Two upright posts end the front frame of a concrete screed and help to carry the arms of its working head. Measured down from the deck's top, a rail 50 mm wide and 100 mm high butts against the post's back, flush at the top; a 40 mm diagonal tube meets the same face at 279 mm. An arm seat is welded to the outer side down to 145 mm, and, on the right post only, a guard's mounting strip to the inner side from 159 to 342 mm. The inner side of both also takes a cross tube 50 mm wide and 100 mm high, flush at the top, and a 3 mm splash plate from 110 to 315 mm. The head loads each side with 1.6 kN, 0.6 m ahead of the post. Make 300 a year, for outdoor use in wet cement.

Every neighbour is welded to a flat side, so I choose square tube, 50 x 50 x 4 mm, which matches the rail's width and leaves the outer faces flush for the arm seat.

If the post alone took the head's load, it would see 1.6 kN x 0.6 m = 0.96 kN·m. With a section modulus of about 9,500 mm³ that is about 100 MPa, so S355 leaves a factor of three for bumps. The rail and the diagonal relieve it further.

The tube is 355 mm long, 13 mm past the lowest weld of the guard's strip. Both ends are sawn square. There are no holes or mitres, so the same piece serves left and right, and the diagonal tube carries the angled cut. It is powder coated with the frame. An open top would be a 42 mm square hole that lets in rain and cement, and powder hardly reaches inside. So a 3 mm plate of the same steel, 44 mm square, is seam-welded over the top. It laps the tube's wall by 1 mm and leaves 3 mm all round for the bead, which keeps the outer faces flush; the foot stays open as a drain.

The part in build123d (millimetres):

```python
"""Front post; z runs up from its foot, so the deck's top is at z = 355."""

from build123d import *

FRONT_POST = (50, 50, 4)
FRONT_DECK_Z = 755
FRONT_POST_Z = 400
CAP_T, CAP_LAND = 3, 3  # the top plate's thickness; how far it stays inside the tube's outline for its bead


def outline(corners, plane=Plane.XY):
    """A face through corners (u, v) or (u, v, radius)."""
    with BuildSketch(plane) as sketch:
        Polygon(*[corner[:2] for corner in corners], align=None)
        for u, v, *radius in corners:
            if any(radius):
                fillet(sketch.vertices().sort_by_distance((u, v, 0))[0], radius[0])
    return sketch.sketch


def rectangle(us, vs, radius=0):
    return [(us[0], vs[0], radius), (us[1], vs[0], radius), (us[1], vs[1], radius), (us[0], vs[1], radius)]


def about(size, middle=0):
    return middle - size / 2, middle + size / 2


def plate(corners, thickness, plane=Plane.XY, mode=Mode.ADD):
    extrude(outline(corners, plane), thickness, dir=plane.z_dir, mode=mode)


def tube(section, length, plane=Plane.XY):
    w, h, wall = section
    plate(rectangle(about(w), about(h), 2 * wall), length, plane)
    plate(rectangle(about(w - 2 * wall), about(h - 2 * wall), wall), length, plane, Mode.SUBTRACT)


with BuildPart() as post:
    tube(FRONT_POST, FRONT_DECK_Z - FRONT_POST_Z)
    # seam-welded over the top, it keeps out rain and cement; the foot stays open as a drain
    plate(rectangle(about(FRONT_POST[0] - 2 * CAP_LAND), about(FRONT_POST[1] - 2 * CAP_LAND), 2 * FRONT_POST[2] - CAP_LAND),
          CAP_T, Plane.XY.offset(FRONT_DECK_Z - FRONT_POST_Z))

result = post.part
```
